On a small winch the line may go slack at any moment, and it must not jump out of the drum's groove. Design what keeps it there.

All sizes are from the drum's axis. The drum has 25 mm radius, with 17.5 mm of groove centred between two side plates 40.4 mm apart. The line is 1.2 mm thick and its centre runs at 25 mm. It leaves on a tangent for an eyelet 38 mm below the axis. Two fixed 12 mm pillars join the plates, 26 mm to each side and 49 mm above the axis. A rail lies on top of them, at 55 mm. A guard surrounds the drum at 36.5 mm radius.

The line moves at 1 m/s and must not rub when taut. Thirty a year, indoors.

A ring round the drum does the job if its gap is smaller than the line. At 26 mm inside radius the gap is 1.0 mm, so a 1.2 mm line can't climb out, while a taut one still runs 0.4 mm clear. The ring is 22 mm wide and covers all 17.5 mm of groove.

The line needs a way out. A window 40 mm wide leaves about 0.4 mm between its edge and the tangent to the eyelet; along the drum it is 16 mm.

The pillars carry the ring, so it needs no screws. Two arms end in 12.2 mm eyes, 40 mm long, which fill the space between the plates and stop the ring from wandering. The eyes are cut off at 53 mm, under the rail, and still wrap well past half of each pillar.

Ring, arms and open eyes in one piece suit sintered PA12. With a 2.5 mm wall the ring stays 8 mm inside the guard.

CAD program (CadQuery, mm):

```python
"""Line keeper. A ring round the drum, which hangs by two eyes on the pillars."""

import math

import cadquery as cq

LEFT, RIGHT = 1, -1
HANDS = (LEFT, RIGHT)
RAIL = 40
WINCH_DROP = 75
CHEEK_R = 36.5
FORK = RAIL + 0.4
CHEEK_TOP = WINCH_DROP + RAIL / 2 - 1
PILLAR_D = 12
PILLAR_X = 26
KEEPER_R, KEEPER_WALL, KEEPER_W, KEEPER_ARM, KEEPER_WINDOW = 26, 2.5, 22, 5, (40, 16)  # the gap round the drum is less than the line, which cannot leave its groove

PILLARS = [(side * PILLAR_X, WINCH_DROP - RAIL / 2 - PILLAR_D / 2) for side in HANDS]

keeper = cq.Workplane("XY").circle(KEEPER_R + KEEPER_WALL).extrude(KEEPER_W / 2, both=True)
for x, y in PILLARS:
    arm = (
        cq.Workplane("XY", origin=(x / 2, y / 2, 0))
        .slot2D(math.hypot(x, y) + KEEPER_ARM, KEEPER_ARM, math.degrees(math.atan2(y, x)))
        .extrude(KEEPER_W / 2, both=True)
    )
    keeper = keeper.union(arm)

eyes = cq.Workplane("XY").pushPoints(PILLARS).circle(PILLAR_D / 2 + KEEPER_WALL).extrude(FORK / 2 - 0.2, both=True)
bores = cq.Workplane("XY").pushPoints(PILLARS).circle((PILLAR_D + 0.2) / 2).extrude(FORK / 2, both=True)
keeper = keeper.union(eyes).cut(bores)

eye_top = PILLARS[0][1] + PILLAR_D / 3
keeper = keeper.cut(
    cq.Workplane("XY", origin=(0, eye_top, 0))
    .box(2 * RAIL, CHEEK_TOP - eye_top, 2 * FORK, centered=(True, False, True))
)

drum_space = (
    cq.Workplane("XZ")
    .polyline([
        (0, -KEEPER_W / 2),
        (KEEPER_R + 0.5, -KEEPER_W / 2),
        (KEEPER_R, 0.5 - KEEPER_W / 2),
        (KEEPER_R, KEEPER_W / 2 - 0.5),
        (KEEPER_R + 0.5, KEEPER_W / 2),
        (0, KEEPER_W / 2),
    ])
    .close()
    .revolve(360, (0, 0), (0, 1))
)
keeper = keeper.cut(drum_space)

# the line leaves the drum on a tangent for the eyelet, and runs clear of this window's edge
window = cq.Workplane("XZ").rect(*KEEPER_WINDOW).extrude(CHEEK_R).edges("|Y").fillet(2)
keeper = keeper.cut(window)

result = keeper
```
